Each motor pod of our drone is clamped round the end of its arm. This is the clamp's lower half, and the spray nozzle hangs from it. 1,600 a year.

Origin: the rotor's axis on the arm tube's axis; x along the arm, z up.

The arm is a 35 mm carbon tube with a 1.5 mm wall. The clamp's upper half ends 0.5 mm above the axis. Four M4 screws, heads below, pass upward at x = ±22, y = ±23.5 into the pod. They are tightened lightly so as not to crush the tube. The tube has a 4.1 mm hole underneath, at x = 0, by which the pod must be kept upright.

The nozzle's holder has a flat base, 52 x 15.4 mm, seated 26 mm below the axis, with two M4 screws at x = ±20.

The rotor lifts 140 N; its torque about z reaches 5 N m. Spray and fertiliser drip over everything here.

Lift pulls this piece up against the tube through four screws, only 35 N each. What matters more is a long, even grip on thin carbon. The cap is 84 mm long, so the 5 N m turns into small side forces near its ends.

Apart from the holes and the keel's ends it is one constant section, so I extrude it in 6063 and saw it to length. The section has a 35 mm half bore in a 3 mm wall, two ears for the screws, and a keel down to the nozzle's seat. The ears' undersides lie 7 mm below the axis and give the heads a flat.

The top stops 0.5 mm below the axis. That leaves 1 mm to the upper half, so the screws always close on the tube.

The keel is milled back to 64 mm, as only the holder needs it. It has two M4 threads and a reamed 4 mm hole for a dowel that enters the tube. The dowel keeps the pod upright without a hard squeeze.

Bare aluminium against carbon corrodes when fertiliser wets the joint, so the cap is anodised, 20 µm thick, after all machining. The dowel's hole is plugged meanwhile and keeps its reamed size. Up to half the coat grows outward, and 10 µm on each flank narrows a thread's pitch diameter by 40 µm. In a common 6H thread an M4 screw may have only 22 µm to spare, so I have the two threads tapped to 6G, which makes it 44 µm.

CAD program (FreeCAD, mm):

```python
"""Pod cap. Anodised 0.02 mm thick after all machining."""

import FreeCAD as App
import Part
from FreeCAD import Vector

CLEAR = {3: 3.4, 4: 4.5, 5: 5.5, 6: 6.6}  # clearance holes, ISO 273 medium
TUBE_D = 35
CLAMP_L, CLAMP_WALL, POD_W, KEEL_Z, KEEL_L, EAR_Z = 84, 2, 56, -26, 64, -7
POD_PIN = (4, 10)
CLAMP_SCREWS = [(x, y) for x in (-22, 22) for y in (-23.5, 23.5)]
SADDLE_Z = TUBE_D / 2 + CLAMP_WALL
HOLDER_SCREWS = [(-20, 0), (20, 0)]


def round_bottom(solid, z, radius):
    """Round the edges that run along X at height z."""
    edges = [e for e in solid.Edges
             if e.BoundBox.XLength > CLAMP_L / 2 and abs(e.CenterOfMass.z - z) < 0.001]
    return solid.makeFillet(radius, edges)


def holes(spots, d, start, end):
    """Cylinders of diameter d from start down to end."""
    return [Part.makeCylinder(d / 2, start - end, Vector(x, y, end)) for x, y in spots]


AXIS = [(0, 0)]


def cap_body():
    x = -CLAMP_L / 2
    saddle = Part.makeCylinder(SADDLE_Z + 1, CLAMP_L, Vector(x, 0, 0), Vector(1, 0, 0))
    ears = Part.makeBox(CLAMP_L, POD_W, 2 - EAR_Z, Vector(x, -POD_W / 2, EAR_Z))
    ears = round_bottom(ears, EAR_Z, 1)
    corners = [(-10, -15), (-7, KEEL_Z), (7, KEEL_Z), (10, -15), (-10, -15)]
    profile = Part.makePolygon([Vector(x, y, z) for y, z in corners])
    keel = Part.Face(profile).extrude(Vector(CLAMP_L, 0, 0))
    keel = round_bottom(keel, KEEL_Z, 1)
    body = saddle.multiFuse([ears, keel]).removeSplitter()

    above = Part.makeBox(CLAMP_L + 2, 2 * POD_W, POD_W, Vector(x - 1, -POD_W, -0.5))
    tube = Part.makeCylinder(TUBE_D / 2, CLAMP_L + 2, Vector(x - 1, 0, 0), Vector(1, 0, 0))
    return body.cut(above).cut(tube)


cap = cap_body()
for x in (KEEL_L / 2, -CLAMP_L):
    cap = cap.cut(Part.makeBox(CLAMP_L - KEEL_L / 2, 2 * POD_W, -SADDLE_Z - 1 - KEEL_Z,
                               Vector(x, -POD_W, KEEL_Z)))
cuts = holes(CLAMP_SCREWS, CLEAR[4], 0, EAR_Z)
cuts += holes(HOLDER_SCREWS, 4, 0, KEEL_Z)  # M4, tapped to 6G to leave room for the anodising
cuts += holes(AXIS, POD_PIN[0], 0, KEEL_Z)  # reamed, and plugged during anodising
for hole in cuts:
    cap = cap.cut(hole)

result = cap.removeSplitter()
Part.show(result)
```
